Design the standing axle of a hub motor in a robot's wheel. Positions are along the axis from the tyre's middle, outward positive; mm.

- Suspension arm: half-round seat 18 across, from -111 to -73. A clamp plate closes it, on a sole 7.2 from the axis.
- Shaft seal for 20 mm: -34 to -27.
- Two ball bearings, bore 20: -25 to -13 and 15 to 27. A wave spring, 1.5 high, sits against the first one's outward face and needs a shoulder.
- Stator carrier: bore 22, from 3 to 14.5, with a 6 mm keyway for a key 6 x 6 x 14. It is bonded, with 0.06 play. A shim, 0.5 thick as drawn, lies between it and the second bearing and sets the air gap of the wheel's brake.
- An 8 mm cable with a 10.5 mm sealing sleeve enters at the arm's end. Its cores must come out inside the motor, between spring and carrier.
- Loads: 633 N across at the tyre's middle, 35 N m of torque.
- 800 a year.

Everything threads on from the two ends, so the diameters step up to a collar in the middle: 18 in the arm, 20 for seal and inner bearing, 26 at the collar, then 22 for the carrier and 20 again. It is turned in two chuckings, then milled.

The cable sets a 10.5 mm bore, which ends at about the tyre's middle and leaves the outer end solid. The cores leave by a 12 x 10 mm window in the collar, where the wall is thickest.

A flat, 7.5 mm from the axis, stands 0.3 mm proud of the arm's sole, so the clamp plate presses on it and stops rotation.

The weakest place is the hollow, flatted shank at the arm's face: 633 N x 73 mm = 46 N m on about 454 mm³, or 102 MPa in bending. The 35 N m twists the same section. The flat leaves 2.25 mm of wall, and the wall's middle line encloses about 156 mm²: 35 N m / (2 x 156 mm² x 2.25 mm) = 50 MPa in shear. Together they make an equivalent stress of about 134 MPa. 42CrMo4 carries that with a wide margin for shocks and notches. The key passes 35 N m, about 3.2 kN at its radius, with the bond to help.

CAD program (build123d, mm):

```python
"""Axle. The clamp's flat and the key face +x, the cable's window -x."""

from math import radians, tan
from build123d import *

TRACK = 468
BEARING_BORE = 20
BEARING_W = 12
BEARING_Z = (-25, 15)
WAVE_GAP, SHIM_T = 1.5, 0.5  # a wave spring takes up the bearings' end play; a shim, chosen from 0.2 to 0.8, sets the brake's gap
SEAL_Z = -34
SHANK_D, SHANK_FLAT, CABLE_BORE, COLLAR_D, CARRIER_BORE = 18, 7.5, 10.5, 26, 22
WEB_Z = 3
KEY_W = 6
KEY_L = 14
KEY_DEPTH = 3.5
KEY_Z = 7
JOURNAL = BEARING_BORE - 0.02
KEY_SEAT = KEY_W - 0.02
BOND_GAP = 0.06
WINDOW_Z, WINDOW_L, WINDOW_W = -4.5, 12, 10  # the cable's cores leave the axle here
ARM_X = 142
ARM_W = 38
SHANK_END = ARM_X - ARM_W / 2 - TRACK / 2
CUT = Mode.SUBTRACT


def slope(angle):
    return tan(radians(angle))


def block(xs, ys, zs, mode=Mode.ADD):
    with Locations([tuple(sum(span) / 2 for span in (xs, ys, zs))]):
        Box(*(abs(b - a) for a, b in (xs, ys, zs)), mode=mode)


def outline(*points, r=0):
    """A polygon with its corners rounded by r, or by the third number of a point."""
    with BuildSketch() as sketch:
        Polygon(*(p[:2] for p in points), align=None)
        for p in points:
            if radius := p[2] if len(p) > 2 else r:
                fillet(sketch.vertices().sort_by_distance((*p[:2], 0))[0], radius)
    return sketch.sketch


def turned(*points):
    """Half section (radius, z) of a piece that is round about z."""
    return Plane.XZ * outline(*points)


BOSS_END = BEARING_Z[0] + BEARING_W
AXLE_END, BORE_END, COLLAR_Z, CARRIER_END = BEARING_Z[1] + BEARING_W, -1, BOSS_END + WAVE_GAP, BEARING_Z[1] - SHIM_T

shank, journal, seat = SHANK_D / 2, JOURNAL / 2, (CARRIER_BORE - BOND_GAP) / 2
with BuildPart() as axle:
    revolve(turned((CABLE_BORE / 2, SHANK_END + 0.6), (CABLE_BORE / 2 + 0.35, SHANK_END), (shank - 0.5, SHANK_END), (shank, SHANK_END + 0.5),
                   (shank, SEAL_Z - 4), (journal, SEAL_Z - 2), (journal, COLLAR_Z), (COLLAR_D / 2, COLLAR_Z), (COLLAR_D / 2, WEB_Z), (seat, WEB_Z),
                   (seat, CARRIER_END - 0.7), (seat - 0.4, CARRIER_END - 0.3), (journal, CARRIER_END - 0.3), (journal, AXLE_END - 0.5),
                   (journal - 0.5, AXLE_END), (0, AXLE_END), (0, BORE_END + CABLE_BORE / 2 * slope(20)), (CABLE_BORE / 2, BORE_END)))
    block((SHANK_FLAT, SHANK_D), (-SHANK_D, SHANK_D), (SHANK_END, SHANK_END + ARM_W), CUT)
    with BuildSketch(Plane.YZ.offset(CARRIER_BORE / 2 - KEY_DEPTH)), Locations((0, KEY_Z)):
        SlotOverall(KEY_L, KEY_SEAT, rotation=90)
    extrude(amount=KEY_W, mode=CUT)
    with BuildSketch(Plane.YZ), Locations((0, WINDOW_Z)):
        SlotOverall(WINDOW_L, WINDOW_W, rotation=90)
    extrude(amount=-COLLAR_D, mode=CUT)

result = axle.part
```
